- Seals a round hatch on the hollow aluminium arm of a grinding robot; cables run inside.
- Datum: the hatch's axis.
- Arm side: a milled flat pad, 124 mm across, with a 90 mm opening and six M5 threads on a 108 mm circle, the first at 30°.
- Hatch: flat aluminium plate, 4.8 mm thick and 124 mm across, pulled down by the six screws. Two cables pass through a split entry frame over a 50 x 38 mm cut-out in its middle, and so through the seal.
- Coolant mist, oil and abrasive dust at 0 to 45 °C.
- The hatch is opened for service, so the seal must come away whole.
- Two hatches an arm make 600 a year.

Both faces are flat and six screws press them together, so a thin gasket is enough. Nitrile rubber stands the oil and coolant, and it comes away in one piece when the hatch is opened, which a bead of sealant would not. The closed ring then hangs on the two cables; to change it, they are unplugged at the elbow and drawn back through it.

The sheet is 1 mm thick and is squeezed to about 0.8. A thicker soft layer would let the plate bow between screws that stand 54 mm apart.

The ring is 124 mm outside, flush with pad and plate. Its bore is 92 mm, 1 mm back from the opening all round. Rubber keeps its volume, so the squeeze to 0.8 mm can push each edge of the rim out by up to 16 x 0.2 / 0.8 / 2 = 2 mm. A soft lip of up to 1 mm may then hang into the opening, still some 20 mm clear of the cables. Outside, where the ring is flush only until it is squeezed, a lip of up to 2 mm may stand out past pad and plate; it touches nothing there. Six holes of 5.5 mm clear the screws. They lie in the middle of the 16 mm rim, with 5.25 mm of rubber on either side. The ring is die-cut from sheet.

The part in build123d (millimetres):

```python
"""Hatch gasket."""

import math
from functools import cache
from typing import NamedTuple
from build123d import *

CLEAR = {3: 3.4, 4: 4.5, 5: 5.5, 6: 6.6, 8: 9, 10: 11}
GASKET = 1
HATCH_D = 124
HATCH_PCD = 108
HATCH_BORE = 90
TRUNKS = (14, 13)


class Entry(NamedTuple):
    """A split cable entry frame, which seals and grips each cable. The plugs pass its cut-out before it is closed."""
    size: tuple
    cut_out: tuple
    screws: tuple
    ways: tuple  # u, v, diameter


ARM_FRAME = Entry((76, 52), (50, 38), (32, 19), ((-14.5, 0, TRUNKS[0]), (14.5, 0, TRUNKS[1])))
Z = Vector(0, 0, 1)
CUT = Mode.SUBTRACT


def slope(angle):
    return math.tan(math.radians(angle))


def spun(profile, plane=Plane.XY):
    """The solid of a closed profile of (diameter, z) about the plane's axis."""
    return plane.location * Solid.revolve(Face(Wire.make_polygon([(d / 2, 0, z) for d, z in profile])), 360, Axis.Z)


def drill(*groups):
    """Cuts groups of holes; a blind one ends in the point of a 140 degree drill."""
    for h in groups:
        top = [(0, 0), (h.d, 0)] if not h.head else [(0, 0), (h.head[0], 0), (h.head[0], -h.head[1]), (h.d, -h.head[1])] if h.head[1] else [(0, 0), (h.head[0], 0), (h.d, (h.d - h.head[0]) / 2)]
        end = [(0, -h.depth)] if h.through else [(h.drill, -h.depth), (h.drill, -h.drilled)] * bool(h.pitch) + [(0, -h.drilled - h.drill / 2 * slope(20))]
        cutter = spun([*top, (h.d, -h.depth), *end])
        add([at * cutter for at in h.at()], mode=CUT)


def flat_plate(outline, thickness, *holes):
    """A piece of sheet on z = 0."""
    with BuildPart() as part:
        extrude(outline, amount=thickness, dir=Z)
        drill(*holes)
    return part.part


def hatch_outline(gasket):
    with BuildSketch() as outline:
        Circle(HATCH_D / 2)
        with PolarLocations(HATCH_PCD / 2, 6, 30):
            Circle(CLEAR[5] / 2, mode=CUT)
        if gasket:
            Circle(HATCH_BORE / 2 + 1, mode=CUT)
        else:
            RectangleRounded(*ARM_FRAME.cut_out, 5, mode=CUT)
    return outline.sketch


@cache
def make_hatch_gasket():
    return flat_plate(hatch_outline(True), GASKET)


result = make_hatch_gasket()
```
